The fixed end of an electric linear actuator hangs on this eye. It passes all the thrust to the machine's pin: 1,000 N in push and pull, and 5,000 N for a moment if the rod is blocked.

Datum: the pin's centre, forwards along the actuator.

- Pin 10 mm, in a fork 26 mm wide inside.
- Two plastic bushes, one from each side: shank 14.96 mm, flange 26 mm across; flange and washer add 2.5 mm a side. Their barbs, 15.6 mm across, catch 8.2 mm below the flange.
- Rear cap: face at 20.5 mm, with a slot 15 mm high to pass through. A gasket lies between cap and mount, and the eye must hold the cap against it.
- Mount behind the cap: flat seat at 24.5 mm, with two dogs 3.9 mm wide and 1.8 mm high in line across it, square to the pin. An M8 screw comes through its centre and reaches back to 12.2 mm from the pin.
- The eye must not turn on the mount.
- Sweat and cleaning spray.
- 20,000 a year.

At this number a die-cast eye in aluminium A380 pays. It is coated against sweat, its bore reamed and grooved, and its neck tapped.

- **Barrel.** It is 26 mm across, to match the bush flanges, and 20 mm wide, so the finished eye measures 25 mm in the 26 mm fork. Its sides fall away 0.3 mm from the middle as draft.
- **Bush groove.** A groove 16 mm across and 4 mm wide sits mid-bore. Its edges lie 8 mm from each face, so the barbs catch with 0.2 mm of play.
- **Neck.** At 14.4 mm it passes the 15 mm slot. At its end, between M8 hole and key groove, 86 mm² is left: 5,000 / 86 = 58 MPa.
- **Collar.** Outside the cap the neck widens to 20 mm. This overlaps the slot by 2.5 mm above and below, and holds the cap on its gasket.
- **Thread.** The screw engages about 12 mm, one and a half diameters, which suits cast aluminium.
- **Key.** A 4 mm groove, 2 mm deep, crosses the neck's end and takes the dogs. The neck seats on its end face, since the groove is deeper than the dogs.

The part in CadQuery (millimetres):

```python
"""Rear eye."""

import cadquery as cq

KEY_X = 4
EYE_D = 26
EYE_W = 20
EYE_BORE = 15
EYE_REACH = 20.5
EYE_NECK_D = 14.4
EYE_GROOVE_D = 16
EYE_GROOVE_W = 4
DOG_W, DOG_H = 4, 2  # key the rear eye to its mount
ROD_D = 20


def eye_head(*neck):
    """Barrel about z; the neck's outline turns about x, and is tapped M8 from its end."""
    r, end = EYE_D / 2, neck[-1][0]
    barrel = (
        cq.Workplane("XZ")
        .polyline([(0, -EYE_W / 2), (r - 0.3, -EYE_W / 2), (r, 0), (r - 0.3, EYE_W / 2), (0, EYE_W / 2)])
        .close()
        .revolve(360, (0, 0), (0, 1))
    )
    shank = (
        cq.Workplane("XZ")
        .polyline([(0, 0), *neck, (end, 0)])
        .close()
        .revolve(360, (0, 0), (1, 0))
    )
    bore = cq.Workplane("XY").circle(EYE_BORE / 2).extrude(EYE_W, both=True)
    groove = cq.Workplane("XY").circle(EYE_GROOVE_D / 2).extrude(EYE_GROOVE_W / 2, both=True)  # takes the bushes' barbs
    tapping = cq.Workplane("YZ").circle(4).extrude(end)
    return barrel.union(shank).cut(bore).cut(groove).cut(tapping)


def dog_groove():
    return (
        cq.Workplane("ZY", origin=(EYE_REACH + KEY_X, 0, 0))
        .rect(DOG_W, EYE_NECK_D + 4)
        .extrude(DOG_H, taper=3)
    )


neck, collar = EYE_NECK_D / 2, ROD_D / 2
result = eye_head(
    (0, neck),
    (EYE_REACH - 4.5, neck),
    (EYE_REACH - 3.2, collar - 0.5),
    (EYE_REACH - 2.6, collar),
    (EYE_REACH - 0.15, collar),
    (EYE_REACH, neck),
    (EYE_REACH + KEY_X, neck),
).cut(dog_groove())
```
